While a cap is pulled off a blood tube with 50 N, this part must keep the tube from rising. It sits on the flat end of a 10.92 mm rod with an M3 thread, which pushes it with 107 to 128 N. From that end's centre, the tube's upright axis lies 10.8 mm ahead; the tube is 12.6 mm across and may be wet, with friction of 0.3. Neighbouring tubes stand 20.1 to each side and 2.6 further ahead. A disc passes 12 mm above the rod's axis. Two rubber pads, 18 x 5 x 2 mm with 1.7 mm corners, are to touch the tube. Blood and disinfectant reach everything here. The yearly need is 300.

A flat pad on the rod's axis would hold a wet tube with only 107 x 0.3 = 32 N. A V multiplies the push. With its flanks at 60 degrees to each other, each pad carries the full 107 N, and the two together hold 64 N against 50.

The section is milled on end from 304 stainless and passivated. It is 21 mm high, which leaves 1.5 mm below the disc, and 22 wide, about 4 mm clear of the neighbouring tubes.

Each flank has a pocket 1.2 mm deep for its pad. The pad is bonded in and stands 0.8 proud. The pocket's end wall takes the cap's pull, so the bond does not carry it alone. Behind the pocket 2.5 mm of steel remain.

The floor is also 2.5 mm thick. A 9 mm spot face and a countersink let the M3 head lie flush, with 2 mm free behind the tube.

The part in CadQuery (millimetres):

```python
"""Shoe, about the centre of the rod's flat end: z runs ahead to the tube, y up."""

from math import cos, radians, sin
import cadquery as cq

CLEAR = {3: 3.4, 4: 4.5, 5: 5.5}
SINK = (6.72 - CLEAR[3]) / 2  # countersink for ISO 10642 M3


def polar(r, angle):
    return cq.Vector(r * cos(radians(angle)), r * sin(radians(angle)))


HUB_X = 125
TUBE_R = 77.5
TUBE_D = 12.6
STATION = HUB_X - TUBE_R
PAD_T, PAD_W, PAD_H, PAD_R, PAD_SUNK, PAD_ANGLE = 2, 5, 18, 1.7, 1.2, 60  # a pad lies in a pocket in each flank of the shoe's V; the pocket's end takes the cap's pull
SHOE_X, SHOE_T, SHOE_H, SHOE_RIM, SHOE_SPOT_D = 36.7, 2.5, 21, 1, 9

SHOE_TUBE = cq.Vector(0, STATION - SHOE_X)  # the tube's axis in the shoe's section


def pad_pocket(s):
    """The pocket in the left (-1) or right (1) flank."""
    way = cq.Vector(-s * sin(radians(PAD_ANGLE)), 0, cos(radians(PAD_ANGLE)))
    floor = cq.Vector(0, 0, SHOE_TUBE.y) - way * (TUBE_D / 2 + PAD_T)
    outline = cq.Sketch().rect(PAD_H, PAD_W).vertices().fillet(PAD_R)
    return cq.Workplane(cq.Plane(floor, (0, 1, 0), way)).placeSketch(outline).extrude(PAD_T)


out, along = polar(1, PAD_ANGLE - 90), polar(1, PAD_ANGLE)
back, face = (SHOE_TUBE + out * (TUBE_D / 2 + PAD_T + depth) + along * (PAD_W / 2 + SHOE_RIM) for depth in (SHOE_T, -PAD_SUNK))
half = [back - along * (back.y / along.y), back, face, face - along * ((face.y - SHOE_T) / along.y)]

shoe = (
    cq.Workplane("XZ")
    .polyline([(q.x, q.y) for q in half] + [(-q.x, q.y) for q in half[::-1]])
    .close()
    .extrude(SHOE_H / 2, both=True)
    .edges("|Y")
    .filter(lambda e: abs(e.Center().z - SHOE_T) < 0.01)
    .fillet(3)
)
for s in (-1, 1):
    shoe = shoe.cut(pad_pocket(s))

spot = cq.Workplane("XY", origin=(0, 0, SHOE_T)).circle(SHOE_SPOT_D / 2).extrude(SHOE_T)
result = (
    shoe.cut(spot)
    .copyWorkplane(cq.Workplane("XY", origin=(0, 0, SHOE_T)))
    .cskHole(CLEAR[3], CLEAR[3] + 2 * SINK, 90)
)
```
